- Carries torque across a lift carriage, from a gearmotor's coupling on the left to the right arm of a jaw.
- Datum: the outer face of the right arm's hub, in mm towards the left.
- Hub: 0 to 20. Plain bush that turns with the shaft: 20 to 29.5. Coupling: from 338.5; the motor's own shaft fills it from 350 on. All have 14 mm hexagon bores.
- A screw with an 18 mm washer must keep the hub on at the right end.
- Torque: 7 N m while holding the ball, 20 N m at the motor's limit, 40 N m if this arm alone is blocked. Swing: 115 degrees.
- The arm's pad is 835 mm from the axis. The carriage rises 2.1 m, so weight up here counts.
- 2 a year.

Every neighbour takes a 14 mm hexagon and the bush is the bearing, so plain hexagon bar needs no turning at all. I saw it to 349 mm, 1 mm short of the motor's shaft, and tap M6 18 mm deep in the right end for the retaining screw. A set screw in the coupling holds the other end.

Strength is easy: a blocked arm gives 40,000/516 = 78 MPa in shear. Twist is what matters. At 7 N m, over about 335 mm, a 7075 bar twists by 1.1 degrees, so the right pad lags the left by some 16 mm. Steel would cut that to a third, but adds 0.3 kg near the top of the lift. The pads are rubber and press on a soft ball, so I accept the lag and choose 7075.

The model, in OpenSCAD:

```openscad
// Jaw shaft. Plain hexagon bar. A screw in its end keeps the right arm on.

$fn = 96;
eps = 0.01;

TUBE_W = 25;
PLATE = 6;
HEX = 14;
SAWN_PLAY = 0.5;
PITCH = [[3, 0.5], [4, 0.7], [5, 0.8], [6, 1], [8, 1], [16, 1.5]];
AXLE_TAP = 18;
// from the lift's centre plane to the inner face of its mast, and the room between the parts that slide in one another; they place the arms' hubs
MAST_D = 225;
GAP = 14;
STAGE_D = MAST_D - GAP - TUBE_W;
OUTER_PLATE_D = STAGE_D - GAP - PLATE;
BUSH_FLANGE_T = 2.5;
COUPLING_L = 22;
BUSH_L = BUSH_FLANGE_T + PLATE + 2 * SAWN_PLAY;
JAW_HUB_T = 20;
JAW_HUB_D = OUTER_PLATE_D + PLATE + SAWN_PLAY + BUSH_FLANGE_T;
JAW_END_D = JAW_HUB_D + JAW_HUB_T;
COUPLING_D = JAW_HUB_D - BUSH_L - COUPLING_L;
JAW_SHAFT_Y = [-JAW_END_D, COUPLING_D + COUPLING_L / 2 - 0.5];

module hexagon(across_flats) {
    circle(r = across_flats / 2 / cos(30), $fn = 6);
}

// A blind thread down from z = 0, with the tap drill's hole below it.
module tapped_hole(size, depth) {
    pitch = lookup(size, PITCH);
    core = (size - pitch) / 2;
    drilled = depth + 3 * pitch;
    rotate_extrude()
        polygon([
            [0, eps], [size / 2, eps], [size / 2, -depth],
            [core, -depth], [core, -drilled], [0, -drilled - 0.6 * core]
        ]);
}

difference() {
    linear_extrude(JAW_SHAFT_Y[1] - JAW_SHAFT_Y[0])
        hexagon(HEX);
    rotate([180, 0, 0])
        tapped_hole(6, AXLE_TAP);
}
```
